The top eye of a robot's damper turns on a steel ball, and the ball sits on a fixed rod between two plates. This piece keeps the ball at its place along the rod.

From the inner plate's face, the ball's flat end must stand 67 mm out. The rod is 7.93 mm in diameter and passes right through. The ball's flat end is 8.6 mm across. The eye tilts on the ball, so stay within 14 mm outside diameter.

The damper leans, and its side push, up to 290 N, mostly goes the other way; allow 300 N in rebounds and knocks. Nothing turns on this piece. It is slipped on by hand, indoors, and six are needed a year.

This is a distance piece: its length matters and little else. I make it from brass tube, which cuts cleanly and needs no plating beside the steel rod. It is simply reamed, faced to 67 mm and chamfered.

The bore is 8.1 mm, reamed in 12 × 2 mm tube, so it slips over the 7.93 mm rod by hand. The outside is 12 mm, inside the 14 mm that the tilting eye leaves free. The wall's area is π/4 × (12² − 8.1²) = 62 mm², so 300 N gives about 5 MPa.

The bore's mouths are broken by 0.1 mm at most, to 8.3 mm, so the ball's 8.6 mm flat end rests on the face. There 300 N on a ring of about 4 mm² gives 75 MPa, which brass bears. An 8.5 mm bore with 0.4 mm chamfers would slip on more easily, but it opens to 9.3 mm at its mouth. The ball would settle about 0.3 mm into the chamfer and stand that much short of its 67 mm, and the eye's swivel doesn't put that right.

The shorter spacer on the ball's other side has such a 9.3 mm mouth, and the damper mostly pushes that way, so there the ball can stand 0.3 mm too far out. I ask that spacer's designer for the same 8.1 mm bore and 0.1 mm mouths.

The model, in CadQuery:

```python
"""Long spacer."""

import cadquery as cq

LEAD = 0.4
MODULE_X = 321
TUBE_D = 12
POD_SPAN = 102  # between the plates of a pod
POD_INNER_X = MODULE_X - POD_SPAN / 2
EYE_WIDTH = 10
SPACER_BORE = 8.1  # reamed
SPACER_MOUTH = 0.1  # at most, so that the ball's flat end rests on the face
DAMPER_TOP_X = 342

length = DAMPER_TOP_X - POD_INNER_X - EYE_WIDTH / 2

sleeve = (
    cq.Workplane("XY")
    .circle(TUBE_D / 2)
    .extrude(length)
    .edges("%CIRCLE")
    .chamfer(LEAD)
    .faces(">Z")
    .workplane(origin=(0, 0, length))
    .hole(SPACER_BORE)
    .edges(cq.selectors.RadiusNthSelector(0))
    .chamfer(SPACER_MOUTH)
)

result = sleeve
```
